A battery hatch under a small robot's hull must keep out 1 m of water from −40 to +55 °C and be opened often; this gasket seals it. Measured from the hull's centre in mm, the opening runs x −1 to 58 and y ±45 with corners of R6.5 in front and R9 behind, the hatch's spigot fills it with 0.1 of play, and the gasket lies in a recess 0.8 deep, x −7.5 to 64.5, y ±51.5, R5. Eight M2.5 screws, at x −4.5 and 61.5 (y 0, ±38) and at x 28.5 (y ±48.5), pull the hatch metal to metal; 200 gaskets a year.

Silicone stays soft at −40 °C, and a flat shape can be laser-cut from sheet without a tool. The recess is 0.8 mm deep, so 1 mm sheet is squeezed by a fifth.

Rubber changes shape but not volume, so it needs somewhere to go or the hatch won't close onto metal. The gasket is therefore a band only 2.6 mm wide round the opening. In a gland of 6.6 x 0.8 mm along the sides it fills 2.6 / 5.3, about half.

The screws' centres lie outside that band, so each gets an ear 5.6 mm wide with a 2.6 mm hole. The ears seal round the screws and hold the band in place while the hatch is offered up. They are trimmed 0.3 mm short of the recess's wall, which leaves at least 1.4 mm of rubber round each hole. Blends of 2 mm join ears and band, so that the strip doesn't tear at a sharp corner when it is peeled off.

CAD program (FreeCAD, mm):

```python
"""Hatch gasket."""

import math

import FreeCAD as App
import Part
from FreeCAD import Vector

SIDES = (-1, 1)
GASKET = 1
GASKET_BAND, GASKET_EAR, GASKET_HOLE, GASKET_BLEND, GASKET_ROOM = 2.6, 5.6, 2.6, 2, 0.3  # the band fills 49% of its gland where that is narrowest
SLIP = 0.1  # play round a spigot, a side
CAVITY_R = 6.5
HATCH_R = 5
OPENING, HATCH_SEAL = (-1, 58, -45, 45), (-7.5, 64.5, -51.5, 51.5)
BATTERY_X = (OPENING[0] + OPENING[1]) / 2
HATCH_SCREWS = [*[(BATTERY_X + s * 33, y) for s in SIDES for y in (-38, 0, 38)], *[(BATTERY_X, s * 48.5) for s in SIDES]]


def grown(rect, by):
    return rect[0] - by, rect[1] + by, rect[2] - by, rect[3] + by


def upright(shape):
    return [e for e in shape.Edges if e.BoundBox.ZLength > GASKET / 2]


def rounded(rect, r):
    """A plate as thick as the gasket, with corners of radius r."""
    u0, u1, v0, v1 = rect
    plate = Part.makeBox(u1 - u0, v1 - v0, GASKET, Vector(u0, v0, 0))
    return plate.makeFillet(r, upright(plate))


def gasket(seat, seat_r, screws, *windows):
    """A narrow band round the windows, each (rectangle, radius), with an ear round each screw. It has room to spread, so the screws draw metal onto metal."""
    u0, u1, v0, v1 = grown(windows[0][0], -windows[0][1])
    bands = [rounded(grown(window, SLIP + GASKET_BAND), r + SLIP + GASKET_BAND) for window, r in windows]
    ears = []
    for u, v in screws:
        root = Vector(min(max(u, u0), u1), min(max(v, v0), v1), 0)
        ear = Part.makeCylinder(GASKET_EAR / 2, GASKET, Vector(u, v, 0))
        # the cylinder's seam faces the root, inside the band
        ear.rotate(Vector(u, v, 0), Vector(0, 0, 1), math.degrees(math.atan2(root.y - v, root.x - u)))
        ears.append(ear)
    flat = bands[0].multiFuse(bands[1:] + ears).removeSplitter()

    # blends the ears in
    corners = [
        e for e in upright(flat)
        if any(abs(math.hypot(e.CenterOfMass.x - u, e.CenterOfMass.y - v) - GASKET_EAR / 2) < 0.01 for u, v in screws)
    ]
    flat = flat.makeFillet(GASKET_BLEND, corners)

    flat = flat.common(rounded(grown(seat, -GASKET_ROOM), seat_r))
    for u, v in screws:
        flat = flat.cut(Part.makeCylinder(GASKET_HOLE / 2, GASKET, Vector(u, v, 0)))
    for window, r in windows:
        flat = flat.cut(rounded(grown(window, SLIP), r + SLIP))
    return flat.removeSplitter()


result = gasket(HATCH_SEAL, HATCH_R, HATCH_SCREWS, (OPENING, CAVITY_R))
Part.show(result)
```
